- Front of a stage light bar: it frames twelve lenses, holds them down and carries a removable diffuser strip.
- Datum: the plate's centre and its front face, flush with the housing. The recess is 982 × 59 mm and 1.4 deep at its edges.
- Lenses: twelve on the centreline, 82.5 mm apart, each lit over 42 mm. Foam rings, 48 mm outside, push forward on the plate with up to 20 N each.
- Support: twelve M3 pillars, tops 3 mm behind the front face. Each stands 25 mm outboard of a lens's centre and 17 mm off the centreline, on alternate sides; the middle two are on the same side.
- The diffuser lies flat on the front, so no screw head may stand proud. M3 button heads are 1.65 mm high.
- The diffuser's four M3 fixings sit at ±82.5 and ±412.5 mm.
- 2,000 a year.

The plate is 1 mm DC01 steel, 981 × 58 mm, which leaves 0.5 mm all round in the recess. Steel is about three times as stiff as aluminium of the same thickness, which helps a thin strip pushed from behind by foam.

It stands on the pillars alone. Its back is 0.4 mm clear of the recess's step, so the pillars set the squeeze on the foam.

Each screw sits in a dimple 2 mm deep with a 6.5 mm flat. The 1.65 mm head ends 0.35 mm below the face, and the back of the dimple meets the pillar at 3 mm. The dimples' edges stay 4 mm clear of the 42 mm windows.

Four 4.2 mm holes take self-clinching M3 posts for the diffuser, midway between windows. Windows, holes and dimples all come off a turret punch, so 2,000 a year needs no special press tool. The plate is then powder coated, with the post holes masked.

CAD program (OpenSCAD, mm):

```openscad
// Front plate, drawn face down: z = 0 is its front face, z runs back into the housing and y points down.

$fn = 96;

M3_CLEAR = 3.4;
CLINCH_POST = 4.2;
LENGTH = 982;
RAIL_Z = 17;
PLATE_PLAY = 0.5;
CELLS = 12;
PITCH = 82.5;
WINDOW_D = 42;
FRONT_T = 1;
FRONT_W = 58;
DIMPLE_D = 6.5;  // sink the screw heads under the filter
DIMPLE_H = 2;
THUMB_X = [for (n = [-5, -1, 1, 5]) n * PITCH];
LED_BOARDS = [for (n = [-1, 0, 1]) n * 4 * PITCH];
LED_X = [for (i = [0:3]) (i - 1.5) * PITCH];
LED_GRIP = 25;  // the LED boards' holes lie 25 either side of each lens's centre; half of them take the pillars
SIDES = [-1, 1];
CELL_X = [for (i = [0:CELLS - 1]) (i - (CELLS - 1) / 2) * PITCH];
LED_HOLES = [for (i = [0:len(LED_X) - 1], s = SIDES) [LED_X[i] + s * LED_GRIP, s * pow(-1, i) * RAIL_Z]];
LED_FIXINGS = [for (x = LED_BOARDS, h = LED_HOLES) [x + h[0], h[1]]];
SPACERS = [  // on each cell's outer side
    for (i = [0:2:CELLS - 1]) LED_FIXINGS[i],
    for (i = [CELLS + 1:2:len(LED_FIXINGS) - 1]) LED_FIXINGS[i]
];
DIMPLES = [for (p = SPACERS) [p[0], -p[1]]];
eps = 0.01;

module plate() {
    linear_extrude(FRONT_T)
        difference() {
            square([LENGTH - 2 * PLATE_PLAY, FRONT_W], center = true);
            for (x = CELL_X) translate([x, 0]) circle(d = WINDOW_D);
            for (x = THUMB_X) translate([x, 0]) circle(d = CLINCH_POST);
        }
}

// 45 degree cones, carried on below their base by eps
module dimples() {
    for (p = DIMPLES)
        translate([p[0], p[1], -eps])
            cylinder(h = DIMPLE_H + eps, r1 = DIMPLE_D / 2 + DIMPLE_H + eps, r2 = DIMPLE_D / 2);
}

module holes() {
    for (p = DIMPLES)
        translate([p[0], p[1], -eps])
            cylinder(h = FRONT_T + DIMPLE_H + 2 * eps, d = M3_CLEAR);
}

difference() {
    union() {
        plate();
        translate([0, 0, FRONT_T]) dimples();
    }
    dimples();
    holes();
}
```
